- Job: carry eight insulated wires onto their cutting forks when two hand levers close behind it.
- Wires: cores of 1.1 to 1.45 mm, laid in by hand, which must stay put while the cap is turned over. They come from a cable of 6 to 8.5 whose jacket must stop here.
- Datum: middle of the jack's front face; y toward the cable, z up, mm.
- Forks: 0.4 thick, 1.7 wide at their tips at y 21.5. At x -3.45 and 1.15, z ±5.15; at x -1.15 and 3.45, z ±3.8. They grip copper between y 17.2 and 20.6.
- Housing: floor at y 17.45. Towers fill x ±5.15, |z| 2.5 to 6.45, to y 19.3. Posts fill |x| 5.2 to 6.3, to y 21.1, from |z| 3.6 on the right and 4.3 on the left, out to 6.5.
- Levers: R5 cams press at z ±4, outside x ±3.6; 200 N in all, over the last 2.3 of travel.
- V-0. 500,000 a year.

The levers press near the cap's edges, so it has a back plate 2.0 thick. Beyond z ±4 the back is rounded to R5, which lets the cams slide inward over it as they drive it home.

Each wire lies in a lane 1.5 wide, backed at y 20.8. A 1.1 to 1.45 core then has its copper at about y 20.2, inside the fork's gripping length. At the end of each lane a wedge 1.05 wide pinches the core while the cap is turned over. Pockets for the tines go to y 21.7, 0.2 beyond their tips.

The cable's hole is 9.2 wide and 7 high at the back and closes to 5 high, so even a 6 jacket stops. The left side guide is 0.7 wider at each edge to match the posts, and two sunk arrows point to this keyed side.

Everything lies along one pull, so a two-part mould makes it, in polycarbonate V-0.

The part in CadQuery (millimetres):

```python
"""Wire cap."""

import cadquery as cq

DRAFT = 0.6
CORE_DRAFT = 1
PLAY = 0.1
HALF_W = 7.25
FIELD_DEPTH = 0.08
IDC_ROWS, IDC_PITCH = (5.15, 3.8), 2.3
IDC_PLACES = [((k - 1.5) * IDC_PITCH, way * IDC_ROWS[k % 2]) for way in (1, -1) for k in range(4)]
FLOOR_Y = 16.35
FLOOR_T = 1.1
FLOOR_X = 6.3
FLOOR_TOP = FLOOR_Y + FLOOR_T
POST_X = 5.2
POST_Z = (3.6, 6.5)
KEY = 0.7
CAP_Z, CAP_Y, CAP_BACK, CAP_BEVEL, CAP_FLAT, CAP_R, CAP_BODY_X, CAP_BODY_Z = 7.1, 21.2, 23.2, 0.75, 4, 5, POST_X - PLAY / 2, 6.45
CAP_HOLE_R, CAP_MOUTH_Z, CAP_THROAT_Z, CAP_WINDOW_X, CAP_WINDOW_Z = 4.6, 3.5, 2.5, 0.75, (5.3, 6.4)
CAP_NOTCH, CAP_NOTCH_Y, ARROW_X, ARROW_Z, ARROW_L, ARROW_W = 2.4, 19.4, -5.5, 3.8, 1.4, 0.9
WIRE_SLOT, WIRE_GRIP, WIRE_LEAD, WIRE_SEAT = 1.5, 1.05, 0.6, 20.8  # for cores of 1.1 to 1.45
TEETH_Y = 19.5
LANE_Y = 20
FORK_POCKET = (2.1, 0.7, 2.2)


def across(y):
    """The plane at y, with x and z as its axes; it looks toward the front."""
    return cq.Workplane("XZ", origin=(0, y, 0))


def both_sides(half):
    """The points of a symmetric outline, from those of its right half."""
    return half + [(-u, v) for u, v in reversed(half)]


def cap_hole():
    """The cable's hole, whose flats close in to stop the jacket."""
    funnel = both_sides([(CAP_MOUTH_Z, CAP_BACK), (CAP_THROAT_Z, CAP_Y - PLAY), (CAP_THROAT_Z - PLAY, FLOOR_TOP)])
    flats = cq.Workplane("YZ").polyline([(y, z) for z, y in funnel]).close().extrude(FLOOR_X, both=True)
    return across(CAP_BACK).circle(CAP_HOLE_R).extrude(CAP_BACK - FLOOR_TOP, taper=CORE_DRAFT).intersect(flats)


def fork_pockets():
    """Room in the cap for the forks' tines"""
    return across(TEETH_Y).pushPoints(IDC_PLACES).rect(*FORK_POCKET[:2]).extrude(-FORK_POCKET[2], taper=DRAFT)


def wire_slot(width, mouth_y, lead, z, length):
    """A wire's slot, with its lead-in and a rounded seat"""
    half = [(WIRE_SLOT / 2 + PLAY, mouth_y), (width / 2 + PLAY / 10, mouth_y + lead), (width / 2, WIRE_SEAT)]
    return (
        cq.Workplane("XY", origin=(0, 0, z))
        .polyline(both_sides(half))
        .close()
        .extrude(length)
        .edges("|Z and >Y")
        .fillet(width / 2 - PLAY)
    )


guide_z, rib_z, neck = POST_Z[0] - PLAY / 2, IDC_ROWS[0] + FORK_POCKET[1] / 2, ARROW_X + ARROW_L / 2

# Back plate, rounded for the levers' cams and bevelled at its sides
rounded = (
    across(CAP_BACK)
    .rect(2 * FLOOR_X, 2 * (CAP_FLAT + CAP_R))
    .extrude(CAP_BACK)
    .edges("|X and >Y")
    .fillet(CAP_R)
)
cap = (
    cq.Workplane("XY")
    .polyline(both_sides([(FLOOR_X, CAP_Y), (FLOOR_X, CAP_BACK - CAP_BEVEL), (FLOOR_X - CAP_BEVEL, CAP_BACK)]))
    .close()
    .extrude(CAP_Z, both=True)
    .intersect(rounded)
)
window_z = sum(CAP_WINDOW_Z) / 2
cap = cap.cut(
    across(CAP_BACK)
    .pushPoints([(0, window_z), (0, -window_z)])
    .rect(2 * CAP_WINDOW_X, CAP_WINDOW_Z[1] - CAP_WINDOW_Z[0])
    .extrude(CAP_BACK - CAP_Y, taper=DRAFT)
)

# Sunk arrow that points to the keyed side
arrow = [(0, ARROW_X), *both_sides([(ARROW_W / 2, neck), (ARROW_W / 5, neck), (ARROW_W / 5, ARROW_X + ARROW_L)])]
for middle in (ARROW_Z, -ARROW_Z):
    cap = cap.cut(
        across(CAP_BACK).polyline([(x, middle + z) for z, x in arrow]).close().extrude(FIELD_DEPTH + PLAY / 2)
    )

# Block, with a notched guide at each side that runs between the housing's posts; the wider one is the key
block_h = CAP_Y - FLOOR_TOP
body = across(CAP_Y).rect(2 * CAP_BODY_X, 2 * CAP_BODY_Z).extrude(block_h, taper=DRAFT)
right = across(CAP_Y).center(FLOOR_X / 2, 0).rect(FLOOR_X, 2 * guide_z).extrude(block_h, taper=DRAFT)
left = across(CAP_Y).center(-FLOOR_X / 2, 0).rect(FLOOR_X, 2 * (guide_z + KEY)).extrude(block_h, taper=DRAFT)
cap = cap.union(body.union(right).union(left))
cap = cap.cut(across(FLOOR_TOP).rect(2 * HALF_W, 2 * CAP_NOTCH).extrude(FLOOR_TOP - CAP_NOTCH_Y, taper=DRAFT))

# Four lanes that back the wires; each ends in a deeper wedge that holds its core while the cap is turned over
cap = cap.cut(across(FLOOR_TOP).rect(2 * POST_X, 2 * CAP_Z).extrude(FLOOR_TOP - TEETH_Y, taper=DRAFT))
cap = cap.cut(across(TEETH_Y).rect(2 * POST_X, 2 * rib_z).extrude(TEETH_Y - LANE_Y))
lane = wire_slot(WIRE_SLOT, LANE_Y, PLAY, -rib_z, 2 * rib_z)
grips = [wire_slot(WIRE_GRIP, TEETH_Y, WIRE_LEAD, z, 1) for z in (rib_z, -rib_z - 1)]
for x, _ in IDC_PLACES[:4]:
    for slot in (lane, *grips):
        cap = cap.cut(slot.translate((x, 0, 0)))

cap = cap.cut(cap_hole()).cut(fork_pockets())

result = cap
```
